Sixty a year: the intermediate bar for the short railing panels on a gantry's walkways, 7 m above the floor.

Each panel has two posts of 40 x 40 mm, 500 mm between centres. Heights are from the posts' feet: the deck's top is at 64 mm and the top rail's underside at 1,230 mm. Two of these bars go between the posts, centred at 450 and 850 mm, and are welded to them. No opening may be higher than 500 mm.

Assume that somebody steps on the middle of one bar, with 1 kN. The air is that of a workshop.

Between posts 500 mm apart and 40 mm wide, 460 mm are left, so the bar is cut square to that length and welded at both ends.

I choose S235 hollow section, 30 x 30 x 3 mm. With 1 kN in the middle, and the ends taken as free to turn, the moment is 1,000 x 0.46 / 4 = 115 N m. With its rounded corners the section's modulus is 2,340 mm³, so the stress is 49 MPa.

At 30 mm it is narrower than the 40 mm post, which leaves 5 mm on each side for the weld. The openings come out at 365 to 371 mm, well below 500. A saw cut is the only work on it; it is painted with the panel.

CAD program (build123d, mm):

```python
"""Short knee rail. It is drawn on end: z runs along the bar, from the face of one post."""

from build123d import *

BRACKET = 60
BRACKET_PITCH = 1000
POST = 40
POST_H = 1230
KNEE = 30
RAILING_WALL = 3
PANEL = 2000
SHORT_PANEL = 600
POST_IN = (BRACKET + POST) / 2


def hollow_section(w, h, wall):
    """EN 10219 hollow section."""
    with BuildSketch() as section:
        RectangleRounded(w, h, 2 * wall)
        RectangleRounded(w - 2 * wall, h - 2 * wall, wall, mode=Mode.SUBTRACT)
    return section.sketch


def tube(w, h, wall, length):
    with BuildPart() as piece:
        extrude(hollow_section(w, h, wall), length)
    return piece.part


RAILING = {"Railing post": (POST, POST_H), "Middle post": (POST, POST_H - BRACKET), "Top rail": (POST, PANEL - 4), "Short top rail": (POST, SHORT_PANEL - 4),
           "Knee rail": (KNEE, PANEL / 2 - POST_IN - POST), "Short knee rail": (KNEE, SHORT_PANEL - 2 * POST_IN - POST), "Stringer": (POST, BRACKET_PITCH - BRACKET)}
name = "Short knee rail"

side, length = RAILING[name]

result = tube(side, side, RAILING_WALL, length)
```
